Background: paint in a litre can is stirred through its closed lid, so pigment settled on the floor must be lifted and the whole can kept moving. This part does it, at the end of a shaft.

- Shaft: 8 mm stainless with a knurled end, on the can's axis. It ends 30 mm above the can's floor.
- Can: 104 mm inside, filled about 118 mm deep.
- The part must go in through an 85 mm opening, tilted if need be, together with the lid it hangs from.
- It must reach at least three quarters of the can's cross-section. It may stray 1.5 mm sideways and must not touch wall or floor.
- Torque 0.3 Nm at 80 to 100 rpm, always in the same direction.
- Solvent paint; it is cleaned and reused.
- No glue. Low cost: 200,000 a year.

A symmetrical paddle that fits an 85 mm opening covers only 65% of the section. So I use two single blades on opposite sides, one low and one high. Each reaches 48 mm, which covers 85%, and with the hub is 56 by 80 mm in plan, at its widest 5 mm less than the opening, so the paddle should go in tilted; that is to be tried on a can. That leaves 4 mm to the wall, or 2.5 mm after the sideways stray.

The blades are twisted sheets, so they push paint up or down as well as round. The low one starts close to the floor and stirs up pigment; the high one works the upper paint. Measured upright they thin from about 4 mm at the hub to about 2 mm at the rim.

It is polypropylene, moulded straight over the knurled shaft, so there is no joint to assemble. The hub is 16.6 mm across and 51.6 mm tall. It grips 23.6 mm of shaft, and ends 28 mm below it. That lower part is cored to 10 mm to keep the walls even.

CAD program (CadQuery, mm):

```python
"""Paddle, upright on the can's axis. z = 0 is its lowest point, 2 mm above the can's floor."""

from math import cos, radians, sin, tan
import cadquery as cq

LID_Z = 128  # height of the lid's underside, from which SHAFT_END counts
DRAFT = 1
SHAFT_D = 8
SHAFT_CHAMFER = 0.5
SHAFT_END = -100
HUB_D, HUB_L, HUB_WEB, BLADE_R, BLADE_SWEEP, ROOT_BLEND = 16.6, 51.6, 2.5, 48, 59, 2.5
BLADE_Y, BLADE_T = (-60, -42, -22, -6, 8, 22, 40, 60), (1.6, 1.6, 1.7, 2, 2.4, 2.6, 2.7, 2.7)
BLADE_STOUT = (2.1, 0.45)  # thick at the root, thin at the rim
HIGH_BLADE = [(30.5, 31, 35.5, 40, 51.5, 67, 90.5, 119), (43, 45.5, 52, 59, 67.5, 79.5, 96, 114.5)]
LOW_BLADE = [(-5, -5, -2.5, 0.5, 11.5, 31, 56, 78), (9, 15, 18.5, 23, 25.5, 33, 49, 70)]
BLADE_BACK = [(43, 17), (35, 28.5), (29.5, 37.5), (21.5, 38.5), (15.8, 28.5), (15.4, 17), (12.5, 7), (6, 4)]


def cone(d, z0, z1, draft=DRAFT):
    """A round of diameter d at z0 that narrows toward z1."""
    end = d / 2 - abs(z1 - z0) * tan(radians(draft))
    (low, r_low), (high, r_high) = sorted([(z0, d / 2), (z1, end)])
    solid = cq.Solid.makeCone(r_low, r_high, high - low, cq.Vector(0, 0, low))
    return cq.Workplane(obj=solid).rotate((0, 0, 0), (0, 0, 1), 180)  # seam away from the blade


def hub_round(radius):
    return cq.Workplane("XY").cylinder(3 * HUB_L, radius).rotate((0, 0, 0), (0, 0, 1), 180)


def blade_sheet(heights):
    """The twisted sheet that a blade is cut from."""
    sections = []
    for x, line, stout in zip((0, 60), heights, BLADE_STOUT):
        upper, lower = (
            [(y, z + side * stout * t / 2) for y, z, t in zip(BLADE_Y, line, BLADE_T)] for side in (1, -1)
        )
        sections.append(
            cq.Workplane("YZ", origin=(x, 0, 0))
            .spline(upper)
            .lineTo(*lower[-1])
            .spline(lower[-2::-1], includeCurrent=True)
            .close()
            .val()
        )
    return cq.Workplane(obj=cq.Solid.makeLoft(sections, True))


def paddle_half(heights, root_z):
    """One blade, blended into the half of the hub that tapers away from its root."""
    start, middle = (
        (BLADE_R * cos(radians(a)), BLADE_R * sin(radians(a))) for a in (-BLADE_SWEEP, -BLADE_SWEEP / 2)
    )
    blade = (
        cq.Workplane("XY", origin=(0, 0, -10))
        .moveTo(*start)
        .threePointArc(middle, (BLADE_R, 0))
        .spline(BLADE_BACK, tangents=[(0, 1), (-1, -0.2)], scale=False, includeCurrent=True)
        .lineTo(4, -3.5)
        .close()
        .extrude(120)
        .edges("|Z")
        .edges("<Y")
        .fillet(3)
        .intersect(blade_sheet(heights))
    )
    root = cq.selectors.BoxSelector((1, -HUB_D / 2, -2 * HUB_L), (HUB_D / 2, HUB_D / 2, 2 * HUB_L))
    blade = (
        blade.union(hub_round(HUB_D / 2 - 0.3))
        .edges(root)
        .fillet(ROOT_BLEND)
        .cut(hub_round(HUB_D / 2 - 0.25))
        .cut(cone(HUB_D - 1, HUB_L, HUB_L + 2 * ROOT_BLEND, -45))  # the blend runs out at the hub's top
    )
    return (
        blade.union(cone(HUB_D, root_z, HUB_L))
        .union(cone(HUB_D, root_z, 0))
        .intersect(cq.Workplane("XY").box(60, 120, 120, centered=(False, True, False)))
    )


shaft = (
    cq.Workplane("XY", origin=(0, 0, LID_Z + SHAFT_END))
    .circle(SHAFT_D / 2)
    .extrude(HUB_L)
    .faces("<Z")
    .edges()
    .chamfer(SHAFT_CHAMFER)
)

result = (
    paddle_half(HIGH_BLADE, HUB_L - 6)
    .union(paddle_half(LOW_BLADE, 6).rotate((0, 0, 0), (0, 0, 1), 180))
    .cut(shaft)
    .cut(cone(SHAFT_D + 2, 0, LID_Z + SHAFT_END - HUB_WEB))  # cored from below
)
```
